This is the middle body of a servo motor. It grips the stator, sheds its heat and joins the two end parts. The datum is its front face, on the motor's axis.

- Frame 142 mm square; length 246.5 mm between the end parts.
- Four M10 mounting screws enter from behind the front flange at (±58.3, ±58.3); their heads and a key need room.
- Stator: twelve loose steel segments forming a ring 127 mm across, 34.5 to 167.85 mm behind the datum, put in from the front. The body must hold the ring shut. End insulation reaches radius 62, and the winding's bare splices, 12 to 27 mm behind the iron, reach 62.6. The winding's switch opens at 130 °C.
- A 3 mm key at the bottom stands out to radius 64.3. Peak torque is 54 N m.
- Both end parts have 130 mm spigots 8 mm long, M6 screws at (±63, ±39) and a 4 mm dowel: front (65, 28), rear (-65, 28).
- 500 a year, in a wet hall.

The section is the same all along, so I extrude it in 6063-T6. From solid, each body would start as 13 kg of bar. The die gives the 23 mm corner recesses for the mounting screws, the 3.3 mm key groove, and 10 mm voids that keep the lobes' walls even.

Sawn to length, it is bored from both ends. The stator's seat is 126.8 mm, which leaves 0.2 mm of shrink to close the segments. At 150 °C the bore grows by about 0.38 mm, so the ring slides in. It stops on a step bored to 125.8 mm, which catches the iron's edge by 0.6 mm and still passes the splices at radius 62.6, with 0.3 mm to spare. A relief beside the step lets the iron sit square.

The seat must hold the ring shut when hot, too. Aluminium outgrows the steel by about 0.0014 mm a degree here, so a shrink of 0.1 mm would be gone once both reach about 90 °C, and at 130 °C the ring would be loose by 0.05 mm. Of the 0.2 mm, 0.05 mm is left at 130 °C, and the ring still has 0.18 mm of room to slide in at 150 °C. Cold, the wall carries at most 0.2 / 127 x 70,000 = 110 MPa, and 6063-T6 yields at 160 or more.

Both ends open to 130 mm for the spigots, with long lead-ins for their O-rings. M6 threads are 19 mm deep. The outside is anodised; bore and end faces stay bare for heat and earth.

The part in FreeCAD (millimetres):

```python
"""Housing."""

import math
import FreeCAD as App
import Part
from FreeCAD import Vector

THREADS = {3: (0.5, 2.5), 4: (0.7, 3.3), 5: (0.8, 4.2), 6: (1, 5), 12: (1.75, 10.2)}  # pitch, tap drill
DRILL_POINT, REAM_STOCK, REAM_ROOM = 140, 0.2, 1
LEAD_IN = 0.5
FRAME = 142
RECESS, RECESS_R, LOBE_R = 23, 12, 6  # the four corner recesses, which leave room for the mounting bolts
FLANGE_T = 15
HOUSING_L = 246.5
X_HOUSING = -FLANGE_T
REGISTER = 130
BODY_SCREWS = [(sx * 63, sy * 39) for sx, sy in ((1, 1), (-1, 1), (-1, -1), (1, -1))]
BODY_SCREW = 6
BODY_THREAD = 19
FRONT_DOWEL, REAR_DOWEL = (65, 28), (-65, 28)
DOWEL_D = 4
DOWEL_IN = 7
LOBE_VOIDS, LOBE_VOID_D = [(y, x) for x, y in BODY_SCREWS], 10  # keep the extrusion's walls even
TEETH = 12
TOOTH_PITCH = 360 / TEETH
FIRST_TOOTH = 240
STATOR_D = 127
SHRINK = 0.2  # 0.05 of it is left at 130 C; the housing goes over the core at 150 C; its bare seat shuts the yoke joints, takes the heat and earths the sheets
STACKS, STACK_L = 3, 44.45
CORE_L = STACKS * STACK_L
X_CORE = -49.5
KEY_TOOTH, KEY_GROOVE = 1, (3.3, 64.5)  # the key clocks the core in an extruded groove: its width, and the radius of its floor
POT_FRONT = 16


def revolved(points):
    """A solid turned about Z, from (radius, z) points."""
    outline = [Vector(r, 0, z) for r, z in points]
    section = Part.Face(Part.makePolygon(outline + outline[:1]))
    return section.revolve(Vector(0, 0, 0), Vector(0, 0, 1), 360)


def drill_point(d):
    return d / 2 / math.tan(math.radians(DRILL_POINT / 2))


def drilled_depth(d, tapped):
    """Full diameter of the tap drill: three pitches past the thread."""
    return tapped + 3 * THREADS[d][0]


def tapped_hole(d, tapped):
    """A blind thread that runs down from z = 0."""
    core, deep = THREADS[d][1], drilled_depth(d, tapped)
    return revolved([(0, 0), (d / 2, 0), (d / 2, -tapped), (core / 2, -tapped), (core / 2, -deep), (0, -deep - drill_point(core))])


def reamed_hole(d, deep):
    """A blind dowel hole that runs down from z = 0; its drill goes a little further."""
    core, drilled = d - REAM_STOCK, deep + REAM_ROOM
    return revolved([(0, 0), (d / 2, 0), (d / 2, -deep), (core / 2, -deep), (core / 2, -drilled), (0, -drilled - drill_point(core))])


def body_blank():
    """The extruded outline, from z = 0 down."""
    long, short = FRAME, FRAME - 2 * RECESS
    blank = Part.makeBox(long, short, HOUSING_L, Vector(-long / 2, -short / 2, -HOUSING_L))
    blank = blank.fuse(Part.makeBox(short, long, HOUSING_L, Vector(-short / 2, -long / 2, -HOUSING_L))).removeSplitter()

    def corners(shape, outer):
        upright = [e for e in shape.Edges if abs(e.Length - HOUSING_L) < 0.01]
        return [e for e in upright if (max(abs(e.CenterOfMass.x), abs(e.CenterOfMass.y)) > FRAME / 2 - 0.01) == outer]

    blank = blank.makeFillet(RECESS_R, corners(blank, False))
    return blank.makeFillet(LOBE_R, corners(blank, True))


def mouth(d, z, way, deep=LEAD_IN, wide=LEAD_IN):
    """The lead-in of a bore that opens at z and runs the given way."""
    return [(d / 2 + wide, z), (d / 2, z + way * deep)]


SEAL_LEAD = (1.5, 0.55)  # 20 degrees, where rubber slides in
SEAT_D, STOP_D, STOP_L, BORE_RAMP = STATOR_D - SHRINK, STATOR_D - 1.2, 4, 4
Z_SEAT, Z_STOP = X_CORE + POT_FRONT + 1.5 - X_HOUSING, X_CORE - CORE_L - X_HOUSING
Z_STOP_END = Z_STOP - STOP_L
HOUSING_FRONT_BORE = [*mouth(REGISTER, 0, -1, *SEAL_LEAD), (REGISTER / 2, Z_SEAT + BORE_RAMP), (SEAT_D / 2, Z_SEAT)]
HOUSING_REAR_BORE = [*mouth(REGISTER, -HOUSING_L, 1, *SEAL_LEAD), (REGISTER / 2, Z_STOP_END - BORE_RAMP), (STOP_D / 2, Z_STOP_END), (STOP_D / 2, Z_STOP)]
STOP_RELIEF = (SEAT_D + 0.6, 3.15)  # diameter, width
KEY_ANGLE = FIRST_TOOTH + KEY_TOOTH * TOOTH_PITCH

housing = body_blank()
groove = Part.makeBox(KEY_GROOVE[1], KEY_GROOVE[0], HOUSING_L, Vector(0, -KEY_GROOVE[0] / 2, -HOUSING_L))
housing = housing.cut(groove.rotated(Vector(0, 0, 0), Vector(0, 0, 1), KEY_ANGLE))
for x, y in LOBE_VOIDS:
    housing = housing.cut(Part.makeCylinder(LOBE_VOID_D / 2, HOUSING_L + 2, Vector(x, y, -HOUSING_L - 1)))
housing = housing.cut(revolved([(0, 0), *HOUSING_FRONT_BORE, (SEAT_D / 2, Z_STOP), *HOUSING_REAR_BORE[::-1], (0, -HOUSING_L)]))
housing = housing.cut(Part.makeCylinder(STOP_RELIEF[0] / 2, STOP_RELIEF[1], Vector(0, 0, Z_STOP)))

screw_hole = tapped_hole(BODY_SCREW, BODY_THREAD)
dowel_hole = reamed_hole(DOWEL_D, DOWEL_IN)
for z, tilt, dowel in ((0, 0, FRONT_DOWEL), (-HOUSING_L, 180, REAR_DOWEL)):
    turn = App.Rotation(Vector(1, 0, 0), tilt)
    for at in BODY_SCREWS:
        housing = housing.cut(screw_hole.transformed(App.Placement(Vector(*at, z), turn).toMatrix()))
    housing = housing.cut(dowel_hole.transformed(App.Placement(Vector(*dowel, z), turn).toMatrix()))

result = housing.removeSplitter()
Part.show(result)
```
